- Fills the gap beside a collar where two robot links join, so that the rubber band stretched over the seam cannot sink in.
- Datum: the collar's end face. The next link's face is 1.5 mm away. At two of an arm's three seams of this size, that face turns past the ring.
- It sits on a spigot of 140.9 mm diameter. The collar is 148 mm in diameter, and the band lies on it.
- A radial pin, fitted afterwards, keeps the ring on the spigot before the links are joined.
- Carries no joint load: elsewhere the links stop against each other, or run on the joint's own bearing.
- Nothing on its outside may press into the band.
- Yearly need: 15,000.

With no joint load to carry, this can be a thin plastic ring. It is 1.3 mm thick in a gap of 1.5 mm, so it never holds the links apart. The bore of 141.3 mm slips over the spigot with 0.4 mm of play. The outside is 147.6 mm, just under the collar, so the band rests on the metal and is only bridged here.

Cutting such rings from sheet would waste over 90% of each square blank. At 15,000 a year I mould them in acetal, which is tough enough to be pushed over the spigot, slides well if the turning face touches it, and doesn't take up much water.

A moulded ring keeps a small stub at its gate, and on the rim that would dig into the rubber. So the rim has one flat, 1 mm deep and about 24 mm long, and the gate sits there. The ring is still 2.15 mm wide at that place.

The model, in build123d:

```python
"""Seam ring large."""

import math
from functools import cache
from build123d import *

RATIO = 101  # flexspline held, circular spline turning
PITCH = {2: 0.4, 2.5: 0.45, 3: 0.5, 4: 0.7, 5: 0.8, 6: 1, 8: 1.25}
COLLAR_STEP, SPIGOT_STEP = 1.5, 5  # collar and spigot of a seam, under the outer radius
KEY_D = 3
KEY_LONG = 8
SEAM_GAP = 1.5  # room of the seam ring
GATE_FLAT = 1  # depth of the flat on the seam ring's rim that keeps the gate's vestige off the band
GEAR_SCREWS = 12
GEAR_PIN_D = 3
GEAR_PIN_LONG = 10
RETAINER_ROOM = 2.5
SNAP_THICK = 1.2
CAP_WASHER = (3.2, 6, 0.5)  # seals the screw's hole
STAR_THICK = 1.5
PIN_LONG = 15
PIN_HEAD = 2.5
PIN_HOLE_DEEP = 13
STROKE, OVERTRAVEL = 3, 0.5  # the plunger seats on its pole while the pin's head is still so far off its boss
SPRING_FITTED = 17.75
SOLENOID_D, SOLENOID_LONG, SOLENOID_NOSE, SOLENOID_PITCH = 13, 18, 8, 0.75
PLATE_THICK = 3
SPACER = 10
STUD = 8
BOARD_THICK = 1.6
RING_HIGH = 4
READ_GAP = 0.4
HEAD_THICK = 2.5
SET_SCREW = (2.5, 4)
LEADS_ANGLE = 270
PLATE_PIN_D = 2
PLATE_PIN_LONG = 6
HEAT_D = 15
HEAT_PAD = 1.3
TIE_WIDE = 2.5
TIE_HOLE = 3.2


class Sizes:
    def __init__(self, **sizes):
        vars(self).update(sizes)


ARM_SET = Sizes(name="arm", shaft=25, flat=11.5, bore=20, tube=17, tube_bearing=(17, 23, 4), hub=9, posts=44, ring=39, board=96, wire=3, drop=56,
                clutch=6.8, star_hub=34, spoke=8, washer=32, washer_thick=1, lining=0.8,
                inner_socket=25.5, outer_socket=28.5, phase_socket=37.5, tie=5.2, bus_plug=(8, 10.2, 5.2), phase_plug=(8, 20.5, 8.4), contact=9,
                bearing=(30, 42, 7), seal=(35, 52, 7), circlip=(23.9, 1.2, 3, 4.4, 2, 4.2), encoder_sockets=(19, 32))
WRIST_SET = Sizes(name="wrist", shaft=17, flat=7.8, bore=14, tube=12, tube_bearing=(12, 18, 4), hub=6, posts=29.5, ring=29, board=71, wire=2, drop=39.7,
                  clutch=4.8, star_hub=24, spoke=6, washer=23, washer_thick=0.6, lining=0.5,
                  inner_socket=21, outer_socket=18, phase_socket=28, tie=3.7, bus_plug=(7.7, 6.9, 4.2), phase_plug=(7.7, 9.9, 4.2), contact=7.5,
                  bearing=(20, 32, 7), seal=(22, 35, 7), circlip=(16.2, 1, 2.3, 3.8, 1.7, 3.3), encoder_sockets=(26, 43))


class Module:
    """The sizes of one joint module, and the heights along its axis that follow from them."""

    def __init__(j, **sizes):
        vars(j).update(sizes)
        j.r = j.d / 2
        j.collar_r, j.spigot_r, j.collar = j.r - COLLAR_STEP, j.r - SPIGOT_STEP, j.band - SEAM_GAP
        j.z_joint = -j.out - j.band  # where the next link's port face lies
        j.z_spline = j.z_joint + j.web
        j.z_race = j.z_spline + j.spline_wide
        j.z_hat = j.z_race + j.race_wide
        j.z_gear = j.z_hat + j.hat
        j.z_seat = j.z_gear + j.plate
        j.z_stack = j.z_seat + 2 + j.winding
        j.z_wall = j.z_stack + j.stack + j.winding + 1.5
        j.z_front = j.z_spline - j.front[2]
        j.z_bearing = j.z_wall + RETAINER_ROOM
        j.z_lip = j.z_bearing + j.set.bearing[2]
        j.z_star = j.z_lip + j.star_lift
        j.z_clutch = j.z_star - j.set.lining - j.set.washer_thick  # the shaft's shoulder
        j.z_clip = j.z_star + STAR_THICK + j.set.lining + j.set.washer_thick + 2 * j.disc[3]
        j.z_ring = j.z_star + j.set.clutch
        j.z_plate = j.z_ring + RING_HIGH + READ_GAP + HEAD_THICK
        j.z_deck = j.z_plate + PLATE_THICK
        j.z_output_ring = j.z_deck + HEAD_THICK + READ_GAP
        j.z_board = j.z_deck + SPACER
        j.z_phase = j.z_board + BOARD_THICK + j.set.phase_plug[2] / 2
        j.z_pin = j.z_star - (PIN_HEAD - STAR_THICK) / 2  # under the pin's head, brake on
        j.z_boss = j.z_pin - STROKE - OVERTRAVEL
        j.z_spring = j.z_pin - PIN_LONG + PIN_HOLE_DEEP - SPRING_FITTED
        j.z_tube = j.z_joint - j.set.hub + 1
        j.tube_long = j.z_output_ring + RING_HIGH + 0.5 - j.z_tube
        j.cup_r = j.stator / 2 + 3
        j.cap_angles = [(k + 0.5) * 360 / j.cap_screws for k in range(j.cap_screws)]
        j.gear_angles = [j.cap_angles[0] + k * 360 / GEAR_SCREWS for k in range(GEAR_SCREWS)]
        j.gear_pin_angle = j.gear_angles[7] + 180 / GEAR_SCREWS
        j.output_angles = [(k + 0.5) * 360 / j.output_screws for k in range(j.output_screws)]
        j.seam_angles = [k * 360 / j.seam_screws for k in range(j.seam_screws)]
        j.key_angle = 180 / j.seam_screws
        j.seam_thread = j.seam_screw[1] - 2


LARGE = Module(name="large", d=151, out=84, band=14, port=78, crotch=2,
               rim=53, rim_slant=18, crown=84, crown_slant=5, dome=2.5, edge=11, bead=4, cap_screws=6, pocket=6.5,
               seam_screws=16, seam_screw=(4, 10), web=10, front=(30, 42, 7), cam_seat=32, plate=4, star_lift=18.5, set=ARM_SET,
               gear=32, race=142, race_bore=88, race_wide=24.4, hat=3.6, spline=110, spline_wide=14,
               screw=5, gear_circle=132, gear_screw=40, output_circle=100, output_screw=25,
               disc=(25.4, 38, 0.7, 1), preload=(35, 41.6, 0.5, 2), pin_boss=6.5, output_screws=16, window=27, window_angle=250,
               stator=100, stack=25, winding=6, stator_rim=2.5, gap=75, rotor_bore=62, slots=24, lead=2.6)
MEDIUM = Module(name="medium", d=116, out=64, band=13, port=60, crotch=1.5,
                rim=36.5, rim_slant=22, crown=67, crown_slant=8, dome=2.2, edge=9.5, bead=3.5, cap_screws=4, pocket=6,
                seam_screws=8, seam_screw=(4, 10), web=8.5, front=(25, 37, 7), cam_seat=28, plate=3.5, star_lift=5.5, set=ARM_SET,
                gear=25, race=110, race_bore=67, race_wide=20.7, hat=3.3, spline=85, spline_wide=10,
                screw=4, gear_circle=102, gear_screw=35, output_circle=77, output_screw=20,
                disc=(25.4, 40, 0.6, 0.85), preload=(31, 36.6, 0.5, 2), pin_boss=6, output_screws=16, window=27, window_angle=LEADS_ANGLE,
                stator=80, stack=20, winding=5, stator_rim=2, gap=60, rotor_bore=49, slots=18, lead=2.2)
SMALL = Module(name="small", d=90, out=55, band=11, port=53.85, crotch=5,
               rim=28.5, rim_slant=21.5, crown=52.5, crown_slant=6, dome=1.8, edge=7, bead=3, cap_screws=3, pocket=5,
               seam_screws=8, seam_screw=(3, 8), web=7.5, front=(17, 26, 5), cam_seat=19, plate=3, star_lift=4, set=WRIST_SET,
               gear=17, race=80, race_bore=47, race_wide=17, hat=3, spline=60, spline_wide=6.5,
               screw=3, gear_circle=74, gear_screw=30, output_circle=54, output_screw=16,
               disc=(17.3, 25, 0.35, 0.5), preload=(21.4, 25.6, 0.3, 1.6), pin_boss=5.5, output_screws=20, window=14, window_angle=LEADS_ANGLE,
               stator=50, stack=14, winding=4, stator_rim=1.6, gap=35, rotor_bore=26, slots=18, lead=1.4)
EARTH_WASHER = (4.1, 7.6, 0.9)
CLIP_WIDE = 9
LEAD_D = 12.1
LEAD_HOLE = 15
UPPER_TUBE_D, FOREARM_TUBE_D = 110, 86
TUBE_ENDS = {"Shoulder flare": (LARGE, UPPER_TUBE_D, 21), "Upper arm collar": (MEDIUM, UPPER_TUBE_D, 4),  # module, tube, length of the cone
             "Elbow flare": (MEDIUM, FOREARM_TUBE_D, 16), "Forearm collar": (SMALL, FOREARM_TUBE_D, 3)}
SOCKET_PITCH = 0.5
TOOL_SPACER = 5
TOOL_STUD = 6


def slope(degrees):
    return math.tan(math.radians(degrees))


def polar(radius, degrees, *z):
    return (radius * math.cos(math.radians(degrees)), radius * math.sin(math.radians(degrees)), *z)


def circle_of(diameter, angles, z):
    return [polar(diameter / 2, a, z) for a in angles]


def corners(outline):
    """An outline whose corners may carry a third number, a chamfer or (negative) a radius, as (x, y, radius of the arc that leads there; positive turns left)."""
    path = []
    for before, (x, y, *size), after in zip(outline[-1:] + outline[:-1], outline, outline[1:] + outline[:1]):
        if not size:
            path.append((x, y, 0))
            continue
        here = Vector(x, y)
        back, on = (Vector(*before[:2]) - here).normalized(), (Vector(*after[:2]) - here).normalized()
        radius = max(-size[0], 0)
        reach = radius / slope(back.get_angle(on) / 2) if radius else size[0]
        a, b = here + back * reach, here + on * reach
        path += [(a.X, a.Y, 0), (b.X, b.Y, math.copysign(radius, on.cross(back).Z))]
    return path


def outline_sketch(outline, plane=Plane.XZ):
    path = corners(outline)
    with BuildSketch(plane) as sketch:
        with BuildLine():
            for a, b in zip(path[-1:] + path[:-1], path):
                RadiusArc(a[:2], b[:2], -b[2]) if b[2] else Line(a[:2], b[:2])
        make_face()
    return sketch.sketch


def sleeve(bore, outside, z0, z1):
    return [(bore / 2, z0), (outside / 2, z0), (outside / 2, z1), (bore / 2, z1)]


@cache
def make_seam_ring(j):
    rim = j.collar_r - 0.2
    with BuildPart() as ring:
        revolve(outline_sketch(sleeve(2 * j.spigot_r + 0.3, 2 * rim, 0, SEAM_GAP - 0.2)), Axis.Z)
        split(bisect_by=Plane.YZ.offset(rim - GATE_FLAT), keep=Keep.BOTTOM)
    return ring.part


RATINGS = {  # N m at the joint; the gear's mean, repeated and momentary N m; the motor's N m, rpm and A; grams of the gear's five parts and the motor's three
    LARGE: Sizes(rated=281, peak=330, limits=(281, 433, 841), torque=4, rpm=2100, amps=18, gear=(330, 420, 420, 970, 580), motor=(600, 105, 250),
                 disc="disc spring 38 x 25.4 x 0.7, 1.7 free, 400 N as fitted"),
    MEDIUM: Sizes(rated=134, peak=150, limits=(140, 204, 369), torque=1.9, rpm=3100, amps=12.7, gear=(150, 190, 160, 410, 290), motor=(277, 51, 127),
                  disc="disc spring 40 x 25.4 x 0.6, 1.47 free, 185 N as fitted"),
    SMALL: Sizes(rated=28, peak=54, limits=(39, 54, 110), torque=0.42, rpm=3100, amps=3.2, gear=(68, 63, 46, 205, 135), motor=(90, 15, 40),
                 disc="disc spring 25 x 17.3 x 0.35, 0.85 free, 60 N as fitted"),
}
GREY, BLUE, SATIN = "#77787a paint", "#86aedb plastic", "aluminium"
PIECES = {}


def made(piece, material, finish, **more):
    PIECES[piece] = {"folder": piece.lower().replace(" ", "_"), "material": material, "finish": finish, **more}


def bought(piece, name, material, finish, grams, **more):
    PIECES[piece] = {"bought": name, "material": material, "finish": finish, "grams": grams, **more}


def thread(male, d, start, end, pitch=None):
    return {"male": male, "d": d, "pitch": pitch or PITCH[d], "from": list(start), "to": list(end)}


def ball_bearing(piece, kind, sizes, form="sealed"):
    bore, outside, wide = sizes
    for ring, share in (("inner", 1.5), ("outer", 3)):
        bought(f"{piece} {ring} ring {kind}", f"thin section ball bearing {bore} x {outside} x {wide}, radial, {form}", "bearing steel", "bright steel",
               round(share * (outside**2 - bore**2) * wide / 1000))


for j, rating in RATINGS.items():
    for piece, material, finish in (("Housing", "aluminium A380", GREY), ("Cap", "PC-ABS", BLUE), ("Cap gasket", "foam", "black rubber"),
                                    ("Seam band", "rubber EPDM", "black rubber"), ("Seam ring", "acetal (POM)", "white plastic"),
                                    ("Output flange", "steel C45", "blackened steel"), ("Gear plate", "steel C45", "blackened steel"),
                                    ("Motor shaft", "alloy steel 42CrMo4", "bright steel"), ("Rotor hub", "aluminium 7075-T6", "aluminium"),
                                    ("Cable tube", "stainless steel 304", "stainless steel")):
        made(f"{piece} {j.name}", material, finish)
    gear = (f"strain wave reducer, {'standard' if j is SMALL else 'high-torque'} hat type {j.gear} with crossed roller bearing {j.race} x {j.race_bore}, {RATIO} to 1, "
            + "{} N m mean, {} repeated, {} momentary".format(*rating.limits))
    for piece, grams in zip(("Flexspline", "Circular spline", "Wave generator", "Output bearing outer ring", "Output bearing inner ring"), rating.gear):
        bought(f"{piece} {j.name}", gear, "bearing steel" if "bearing" in piece else "alloy steel", "grey steel" if "spline" in piece else "bright steel", grams)
    PIECES[f"Output bearing inner ring {j.name}"]["threads"] = [thread(False, j.screw, (x, y, z), (x, y, z + j.screw + 4))
                                                                for x, y, z in circle_of(j.output_circle, j.output_angles, j.z_race)]
    motor = f"frameless torque motor {j.stator} x {j.stack}, bore {j.rotor_bore}, {rating.torque} N m, {rating.rpm} rpm at 48 V, {rating.amps} A"
    for (piece, material, finish), grams in zip((("Stator", "laminated silicon steel", "steel"), ("End winding", "copper, potted", "copper"),
                                                 ("Rotor", "steel ring with neodymium magnets", "nickel")), rating.motor):
        bought(f"{piece} {j.name}", motor, material, finish, grams)
    ball_bearing("Front bearing", j.name, j.front)
    bought(f"Preload washer {j.name}", "wave spring washer {} x {} x {}".format(*j.preload), "spring steel", "bright steel",
           round((j.preload[1] ** 2 - j.preload[0] ** 2) * j.preload[2] / 162, 1), flexible=True)
    bought(f"Disc spring {j.name}", rating.disc, "spring steel", "blackened steel", round((j.disc[1] ** 2 - j.disc[0] ** 2) * j.disc[2] / 162, 1))
    PIECES[f"Gear screw {j.name}"] = {"bought": f"ISO4762 M{j.screw}x{j.gear_screw}"}
    PIECES[f"Output screw {j.name}"] = {"bought": f"ISO4762 M{j.screw}x{j.output_screw}"}
SOLENOID = f"tubular push solenoid 12 V, 3 W, {SOLENOID_D} x {SOLENOID_LONG}, stroke {STROKE}; starts with 0.2 N, or 3 N on a 48 V pulse; holds 6 N on its flat pole at 0.25 A"
for s in (ARM_SET, WRIST_SET):
    made(f"Brake star {s.name}", "steel C45", "blackened steel")
    made(f"Encoder plate {s.name}", "aluminium 5052-H32", "aluminium")
    made(f"Drive board {s.name}", "FR4", "green")
    made(f"Clutch washer {s.name}", "spring steel", "bright steel")
    ball_bearing("Rear bearing", s.name, s.bearing)
    ball_bearing("Tube bearing", s.name, s.tube_bearing, "flanged, shielded")
    bought(f"Shaft seal {s.name}", "rotary shaft seal {} x {} x {}, type A, nbr".format(*s.seal), "rubber NBR", "black rubber", round(s.seal[0] / 3))
    for piece, kind, d in (("Bore snap ring", "bore", s.bearing[1]), ("Shaft snap ring", "shaft", s.bearing[0])):
        bought(f"{piece} {s.name}", f"{kind} circlip without lugs, flat wire, {d} x {SNAP_THICK}", "spring steel", "blackened steel", round(d / 18, 1), flexible=True)
    bought(f"Circlip {s.name}", f"shaft circlip DIN 471 {s.shaft} x {s.circlip[1]}", "spring steel", "blackened steel", round(s.shaft**2 / 330, 1), flexible=True)
    bought(f"Cable grommet {s.name}", f"slit push-in nylon cable grommet for a {s.tube - 2} mm hole", "PA6", "black plastic", 0.3)
    bought(f"Cable tie {s.name}", f"nylon cable tie {TIE_WIDE} wide, with a ribbed push-in foot for a {TIE_HOLE} mm hole", "PA6", "white plastic", 0.2)
    bought(f"Friction ring {s.name}", f"dry clutch friction facing {s.washer} x {s.shaft} x {s.lining}, friction 0.3 to 0.45 on steel", "resin-bonded aramid", "#5a4632 plastic",
           round((s.washer**2 - s.shaft**2) * s.lining / 900, 2))
    bought(f"Solenoid plunger {s.name}", SOLENOID, "steel", "bright steel", 2)
    for reader, kind, bore in (("Motor", "17 bit", s.shaft), ("Output", "absolute 20 bit", s.tube)):
        encoder = f"magnetic encoder ring and reader {s.ring}, {kind}, 3.3 V"
        bought(f"{reader} encoder ring {s.name}", encoder, "stainless steel 430", "blackened steel", round(s.ring / 2),
               threads=[thread(False, SET_SCREW[0], (s.ring / 2, 0, RING_HIGH / 2), (bore / 2, 0, RING_HIGH / 2))])
        bought(f"{reader} encoder head {s.name}", encoder, "FR4", "#1d3f78 plastic", 2)
made("Housing long", "aluminium A380", GREY)
made("Elbow", "aluminium A356", GREY)
for piece in ("Upper tube", "Forearm tube", *TUBE_ENDS, "Tool housing", "Tool flange"):
    made(piece, "aluminium 6061-T6", SATIN)
made("Foot", "aluminium A380", SATIN)
made("Sensor flexure", "aluminium 7075-T6", "aluminium")
made("Tool board", "FR4", "green")
made("Brake pin", "steel C45", "bright steel")
made("Heat stud", "aluminium 6061-T6", "aluminium")
made("Brake spring", "spring steel", "bright steel")
bought("Brake solenoid", SOLENOID, "steel and copper", "zinc steel", 14, threads=[thread(True, SOLENOID_NOSE, (0, 0, 0), (0, 0, -PLATE_THICK), SOLENOID_PITCH)])
for piece, high, stud in (("Board spacer", SPACER, STUD), ("Tool board spacer", TOOL_SPACER, TOOL_STUD)):
    bought(piece, f"brass board spacer M3 x {high}, hexagonal, with {stud} mm of stud", "brass", "brass", round(high / 5),
           threads=[thread(True, 3, (0, 0, 0), (0, 0, -stud)), thread(False, 3, (0, 0, high), (0, 0, max(high - 6, 0.8)))])
bought("Strain gauge", "silicon strain gauge, full bridge, 1000 ohm, gauge factor 130", "polyimide", "#c8781e plastic", 0.003)
bought("Gap pad", f"self-adhesive thermal gap pad {HEAT_D} x {HEAT_PAD}, 5 W/mK, insulating", "silicone", "grey rubber", 0.4)
bought("Tool connector", "circular connector M8 A, 8 pins, panel, front mount, 30 V, 1.5 A", "brass", "nickel", 5, threads=[thread(True, 8, (0, 0, 0), (0, 0, -7), SOCKET_PITCH)])
for piece in ("Inline plug", "Inline socket"):
    bought(piece, "inline circular connector M23, plug and socket, 48 V, 30 A, with data pair", "brass", "nickel", 95)
bought("Lead bush", f"rubber strain relief grommet for a {LEAD_HOLE} mm hole, {LEAD_D} mm cable", "rubber CR", "black rubber", 2)
bought("Earth terminal", "ring terminal M4, bare, 2.5 mm2", "copper", "tin", 1)
for piece, name in (("Seam screw M4", "ISO10642 M4x10"), ("Seam screw M3", "ISO10642 M3x8"), ("Board screw", "ISO7380 M3x6"), ("Tool board screw", "ISO7380 M3x5"),
                    ("Head screw", "ISO4762 M2x5"), ("Flexure screw", "ISO4762 M3x12"), ("Flange screw", "ISO4762 M4x12"), ("Earth screw", "ISO4762 M4x8"),
                    ("Clip screw", "ISO4762 M4x8"), ("Tool seal", "ORING 38x1.5"),
                    ("Flange dowel", "ISO2338 4x12"), ("Seam pin", f"ISO2338 {KEY_D}x{KEY_LONG}"), ("Gear pin", f"ISO2338 {GEAR_PIN_D}x{GEAR_PIN_LONG}"),
                    ("Plate pin", f"ISO2338 {PLATE_PIN_D}x{PLATE_PIN_LONG}"), ("Ring screw", "ISO4026 M{}x{}".format(*SET_SCREW))):
    PIECES[piece] = {"bought": name}
bought("Cap washer", "nylon washer DIN 433, {} x {} x {}".format(*CAP_WASHER), "PA6", "white plastic", 0.012)
bought("Earth washer", "spring lock washer M4, DIN 127 B, {} x {} x {}".format(*EARTH_WASHER), "spring steel", "zinc steel", 0.2)
bought("Lead clip", f"P-clip 12 mm, band {CLIP_WIDE} wide, rubber-lined steel, M4", "steel", "zinc steel", 4)
for piece, kind, grams in (("Bus plug arm", "XT30, 2 way, 15 A, 30 A for a minute", 1), ("Bus plug wrist", "Micro-Fit, 2 way, 8.5 A", 0.3),
                           ("Phase plug arm", "3 way, 3.5 mm round contacts, 30 A, 60 A for a minute", 3), ("Phase plug wrist", "Micro-Fit, 3 way, 8.5 A", 0.5),
                           ("Data plug", "JST GH, latching, 2 way", 0.05), ("Gauge plug", "JST SH, 6 way", 0.05)):
    bought(piece, f"keyed cable plug, {kind}", "PA6", "black plastic", grams)
PIECES["Cap screw"] = {"bought": "ISO7380 M3x8", "finish": "stainless steel"}

result = make_seam_ring(LARGE)
```
